The main electrical cabinet of a gantry hangs on the back of its crossbeam. Design its shell: the four walls and the front frame. A separate flat back sheet is welded on behind, and a flat cover is screwed on in front.

Datum is the cabinet's centre. The beam's face is 380 mm high, and 1,480 mm of its length is free, between a handrail post and the valve bank. Oil pipes cross just above the beam, so stay below its top. Inside, a device rail 620 mm long runs level through the centre. Devices on it are up to 180 mm high and 168 mm deep with the rail, and go in from the front. Wires loop up to 150 mm above and below the centre. An 80 mm cable entry in the back lies 370 mm to one side.

The cover uses M4 screws. Weld dust, vibration from travel, 20 a year.

A shell with a stiff front frame can be folded from one sheet, which at 20 a year needs no tooling. I use 2 mm DC01, which folds cleanly and is then painted.

Walls no longer than their bends would stop 4 mm short of the outer corners: a slot 2.8 mm wide would run down each of the four corners and let weld dust in. Behind the bend, the short walls are therefore 2 mm longer at both ends and the long walls 3 mm, so that the long ones lap the edges of the short ones by 1 mm, half the sheet. The corners are welded shut over their full depth before painting; at the front, the weld also fills the hole about 3 mm wide that the bends leave in each corner.

Outside it is 900 x 340 mm. The height leaves 168 mm above and below the centre for the wire loops and fits the 380 mm beam. The width leaves room beside the device rail for the cable entry. With the back sheet on, the depth is 250 mm, about 80 mm more than the deepest device.

The front is folded in as a rim 60 mm wide. It stiffens the walls and leaves an opening of 780 x 220 mm, through which the 620 mm rail and the tallest device pass.

Six holes of 5.4 mm in the rim take pressed-in M4 nuts, because 2 mm sheet is too thin to hold a thread that is opened often. They stand 12.5 mm outside the opening's edge.

The part in CadQuery (millimetres):

```python
"""Cabinet body."""

import cadquery as cq

SHEET, SHEET_R, RIM, COVER_INSET = 2, 2, 60, 35
CLINCH_HOLE = 5.4
CABINET = (900, 340, 250)


def slab(w, h, t, at=(0, 0), z=0):
    return cq.Workplane("XY", origin=(*at, z)).box(w, h, t, centered=(True, True, False))


def channel(across, along, depth):
    """A floor along y with a wall bent up on either side."""
    outer = slab(across, along, depth - SHEET).edges("|Y and <Z").fillet(SHEET + SHEET_R)
    inner = slab(across - 2 * SHEET, along, depth, z=SHEET).edges("|Y and <Z").fillet(SHEET_R)
    return outer.cut(inner)


def tray(w, h, depth):
    """Four walls folded back from a rim, whose front is z = 0."""
    bend = SHEET + SHEET_R
    body = channel(w, h - 2 * bend, depth).union(
        channel(h, w - 2 * bend, depth).rotate((0, 0, 0), (0, 0, 1), 90)
    )
    # Behind the bends the walls run on, and the long ones lap the short ones by half the sheet. The corners are welded shut.
    for side in (-1, 1):
        body = body.union(slab(w - SHEET, SHEET, depth - SHEET - bend, (0, side * (h - SHEET) / 2), bend))
        body = body.union(slab(SHEET, h - 2 * SHEET, depth - SHEET - bend, (side * (w - SHEET) / 2, 0), bend))
    window = slab(w - 2 * RIM, h - 2 * RIM, SHEET).edges("|Z").fillet(10)
    holes = cq.Workplane("XY").pushPoints(cover_screws(w, h)).circle(CLINCH_HOLE / 2).extrude(SHEET)
    return body.cut(window).cut(holes)


def cover_screws(w, h):
    inset = RIM + COVER_INSET
    return [(x, y) for x in (-(w - inset) / 2, 0, (w - inset) / 2) for y in (-(h - inset) / 2, (h - inset) / 2)]


result = tray(*CABINET)
```
